We need the large gear that swings the robot's head about its kingpin, 90° to either side, with hard stops at 92°.

Datum: the kingpin axis, 0° toward the pane. The driving pinion stands at 180°, 154 mm from the axis. It has 14 teeth of module 4, profile shift +0.3 and a 23 mm face. The gear turns with the head. It fixes under a 15 mm plate, with another plate 30 mm below that one's underside, and a 70 mm sleeve surrounds the kingpin. Screws can enter from above only.

The head takes up to 2,350 N m at the motor's current limit, in both directions, often stopping and starting. Grease will be thin and dust is certain. We make 200 machines a year.

Centres of 154 mm at module 4 call for 77 teeth in all, so the gear gets 63 and a ratio of 4.5. Its profile shift of −0.3 answers the pinion's and keeps the centres.

Swinging 92° each way never uses the side facing the pane. I keep 222° of the ring, 19° beyond each stop, so the mesh always has full teeth.

At the limit the teeth carry 2,350 / 0.126 = 18.7 kN. That calls for 42CrMo4, hobbed and induction hardened, 25 mm thick so that it covers the pinion's face and clears the lower plate by 5 mm.

Five M8 threads on a 93.5 mm radius take screws from above. Two 12 mm pin holes on the same radius take the reversing torque and the tooth force with it. The pins stand 173 mm apart, so at the ends of the swing one bears 18.7 / 2 + 2,350 / 173 = 22.9 kN, or 25 kN with the force that pushes the gears apart. A heavy 12 mm spring pin shears at about 52 kN, so the screws needn't work in shear. The 120 mm bore clears the sleeve. The blank is laser-cut before hobbing.

The part in CadQuery (millimetres):

```python
"""Swing sector."""

import math
import cadquery as cq

MODULE = 4
BACKLASH = 0.2
GEAR_T = 25
SECTOR = 111
SECTOR_TEETH = 63
SWING_SHIFT = 0.3
SPRING_PIN = (12, 35)
RING_PCD = (112, 187)


def polar(r, angle):
    return r * math.cos(math.radians(angle)), r * math.sin(math.radians(angle))


def gear_outline(teeth, shift=0):
    """Involute teeth at 20 degrees, the first on +x."""
    pitch = MODULE * teeth / 2
    base, tip, root = pitch * math.cos(math.radians(20)), pitch + (1 + shift) * MODULE, pitch - (1.25 - shift) * MODULE

    def involute(r):
        a = math.acos(base / r)
        return math.degrees(math.tan(a) - a)

    def half(r):
        thickening = math.degrees((BACKLASH / 2 - shift * MODULE * math.tan(math.radians(20))) / pitch)
        return 90 / teeth - thickening + involute(pitch) - involute(r)

    mid = (2 * root + tip) / 3
    step = 360 / teeth
    outline = cq.Workplane("XY").moveTo(*polar(root, -half(root)))
    for k in range(teeth):
        middle = k * step
        outline = (
            outline
            .threePointArc(polar(mid, middle - half(mid)), polar(tip, middle - half(tip)))
            .threePointArc(polar(tip, middle), polar(tip, middle + half(tip)))
            .threePointArc(polar(mid, middle + half(mid)), polar(root, middle + half(root)))
            .threePointArc(polar(root, middle + step / 2), polar(root, middle + step - half(root)))
        )
    return outline.close()


SECTOR_BOLTS, SECTOR_PINS = ([polar(RING_PCD[1] / 2, a) for a in angles] for angles in ((90, 135, 180, 225, 270), (112.5, 247.5)))

gap = (
    cq.Workplane("XY")
    .polyline([(0, 0), polar(400, SECTOR - 180), (400, 0), polar(400, 180 - SECTOR)])
    .close()
    .extrude(GEAR_T)
)

sector = (
    gear_outline(SECTOR_TEETH, -SWING_SHIFT)
    .moveTo(0, 0)
    .circle(60)
    .pushPoints(SECTOR_BOLTS)
    .circle(8 / 2)
    .pushPoints(SECTOR_PINS)
    .circle(SPRING_PIN[0] / 2)
    .extrude(GEAR_T)
    .cut(gap)
)

result = sector
```
